We need the length of motor body that surrounds the holding brake and joins the stator housing to the rear housing, 26 mm apart. Both are 55 mm square with 4.5 mm lower corners. Positions are from the motor's axis, seen from behind, with x to the right and y up; angles run anticlockwise from x.

- Front: the stator housing has a 50 mm bore, M3 threads at (±23.3, ±23.3) for screws put in from behind, and a 3 mm dowel standing out 3.5 mm at radius 27.8 mm, 300°. O-ring 48 x 1.
- Rear: the next housing enters with a 49.95 mm spigot, 4 mm long, and its own O-ring. Its M3 screws reach in 6 mm at (±21.8, ±17). It needs a 3 mm dowel at radius 27.8 mm, 240°.
- Inside: the brake, 45 mm across, passes the whole length. So do two lead ducts in notches in its rim, which reach 22.63 mm from the axis.

It carries 1.5 Nm of braking torque, in dust and traces of oil. Volume is 3,000 a year.

The outside is the same square from seam to seam, so I saw it from plain 6063-T6 extrusion; a casting die would buy nothing here. Spigot, seat and passage are turned.

The passage is 46 mm, which leaves 0.5 mm round the brake, 0.37 mm outside the ducts and 4.5 mm of wall at the flats. In front a 49.95 mm spigot, 4 mm long, enters the stator housing. Its O-ring groove is 48.4 mm across, so 1.2 mm of metal stays under it and the 1 mm cord is squeezed by 0.2 mm. Behind, a 50 mm seat 4.5 mm deep takes the next spigot with room at its end.

The corner screws pass right through. Their counterbores are 3.5 mm deep for 3 mm heads, so the rear housing can sit flat over them. Its own screws get blind threads 7.5 mm long, beside the corners. The front dowel hole is 3.2 mm for an easy fit, and the rear one is reamed to hold its dowel.

The model, in FreeCAD:

```python
"""Brake housing. z = 0 is the seam with the stator housing; z points to the rear, and y up."""

import math
import FreeCAD as App
import Part
from FreeCAD import Vector

SQUARE, CORNER_R = 55, 4.5
BRAKE_HOUSING_AT = 104
REAR_HOUSING_AT = 130
LEAD_IN, EDGE = 0.5, 0.3  # chamfers on fits, and on other edges
SCREWS = {2.5: (4.5, 2.5, 2, 0.45, 2.9, 5), 3: (5.5, 3, 2.5, 0.5, 3.4, 6)}
PITCH, CLEAR, COUNTERBORE = ({d: row[k] for d, row in SCREWS.items()} for k in (3, 4, 5))
BIG = 3
BORE_D, SPIGOT_PLAY, SPIGOT_L, SEAT_L, PASSAGE_D = 50, 0.05, 4, 4.5, 46
SPIGOT_D = BORE_D - SPIGOT_PLAY
SEAL_GROOVE_D = 48.4
SEAL_GROOVE_W = 1.5
SEAL_LAND = 1.2
DOWEL_D = 3
DOWEL_HOLE_L = 4.5
DOWEL_SLIP_D = 3.2
DOWEL_DRILL = 2.8
DOWEL_R, DOWEL_ANGLE, MIDDLE_DOWEL_ANGLE = 27.8, 240, 300
PORT_XY = 23.3
BRAKE_HOUSING_L = REAR_HOUSING_AT - BRAKE_HOUSING_AT
CORNER_SINK = 3.5
TIE_X = 21.8
TIE_Y = 17
TIE_TAP_L = 7.5


def polar(r, angle):
    return (r * math.cos(math.radians(angle)), r * math.sin(math.radians(angle)))


def corners(x, y):
    return [(x, y), (-x, y), (-x, -y), (x, -y)]


DOWEL_SPOT, MIDDLE_DOWEL_SPOT = polar(DOWEL_R, DOWEL_ANGLE), polar(DOWEL_R, MIDDLE_DOWEL_ANGLE)
PORT_SPOTS = corners(PORT_XY, PORT_XY)
TIE_SPOTS = corners(TIE_X, TIE_Y)


def turned(*points):
    """A half section through (diameter, z) points, revolved about z."""
    outline = [Vector(d / 2, 0, z) for d, z in points]
    section = Part.Face(Part.makePolygon(outline + outline[:1]))
    solid = section.revolve(Vector(0, 0, 0), Vector(0, 0, 1), 360)
    if solid.Volume < 0:
        solid.reverse()
    return solid


def holes(spots, d, start, end):
    """Plain holes along z between two levels."""
    return [Part.makeCylinder(d / 2, abs(end - start), Vector(x, y, min(start, end))) for x, y in spots]


def drill_depth(d, thread_l):
    """How deep the tap drill's full diameter goes under a blind thread."""
    return thread_l + 2 * PITCH[d]


def tapped(spots, d, start, thread_l):
    """Blind tapped holes from a level, along z (thread_l > 0) or against it."""
    way, core = (1 if thread_l > 0 else -1), d - PITCH[d]
    return (holes(spots, d, start, start + thread_l)
            + holes(spots, core, start, start + way * drill_depth(d, abs(thread_l))))


def dowel_hole(spot, start, way):
    """Reamed, with the drilled hole running on beyond."""
    return (holes([spot], DOWEL_D, start, start + way * DOWEL_HOLE_L)
            + holes([spot], DOWEL_DRILL, start, start + way * (DOWEL_HOLE_L + 1)))


def spigot(root, way):
    """The outside of a spigot from its root to its tip, without the O-ring's groove."""
    return [(SPIGOT_D, root), (SPIGOT_D, root + way * (SPIGOT_L - LEAD_IN)), (SPIGOT_D - 2 * LEAD_IN, root + way * SPIGOT_L)]


def seal_groove(root, way):
    near, far = root + way * SEAL_LAND, root + way * (SEAL_LAND + SEAL_GROOVE_W)
    return turned((SEAL_GROOVE_D, near), (BORE_D + 1, near), (BORE_D + 1, far), (SEAL_GROOVE_D, far))


BRAKE_HOUSING_SEAT = [(BORE_D + 2 * EDGE, BRAKE_HOUSING_L), (BORE_D, BRAKE_HOUSING_L - LEAD_IN), (BORE_D, BRAKE_HOUSING_L - SEAT_L), (PASSAGE_D, BRAKE_HOUSING_L - SEAT_L)]
BRAKE_HOUSING_MOUTH = [(PASSAGE_D + 2 * EDGE, -SPIGOT_L), (PASSAGE_D, EDGE - SPIGOT_L)]

housing = Part.makeBox(SQUARE, SQUARE, BRAKE_HOUSING_L, Vector(-SQUARE / 2, -SQUARE / 2, 0))
housing = housing.makeFillet(CORNER_R, [e for e in housing.Edges if e.BoundBox.ZLength > BRAKE_HOUSING_L / 2])
housing = housing.fuse(turned((0, 0), *spigot(0, -1), (0, -SPIGOT_L))).removeSplitter()
housing = housing.cut(seal_groove(0, -1))
housing = housing.cut(turned((0, -SPIGOT_L), *BRAKE_HOUSING_MOUTH, *BRAKE_HOUSING_SEAT[::-1], (0, BRAKE_HOUSING_L)))

cutters = holes(PORT_SPOTS, CLEAR[BIG], 0, BRAKE_HOUSING_L)
cutters += holes(PORT_SPOTS, COUNTERBORE[BIG], BRAKE_HOUSING_L, BRAKE_HOUSING_L - CORNER_SINK)
cutters += tapped(TIE_SPOTS, BIG, BRAKE_HOUSING_L, -TIE_TAP_L)
cutters += holes([MIDDLE_DOWEL_SPOT], DOWEL_SLIP_D, 0, DOWEL_HOLE_L)
cutters += dowel_hole(DOWEL_SPOT, BRAKE_HOUSING_L, -1)
for cutter in cutters:
    housing = housing.cut(cutter)

result = housing.removeSplitter()
Part.show(result)
```
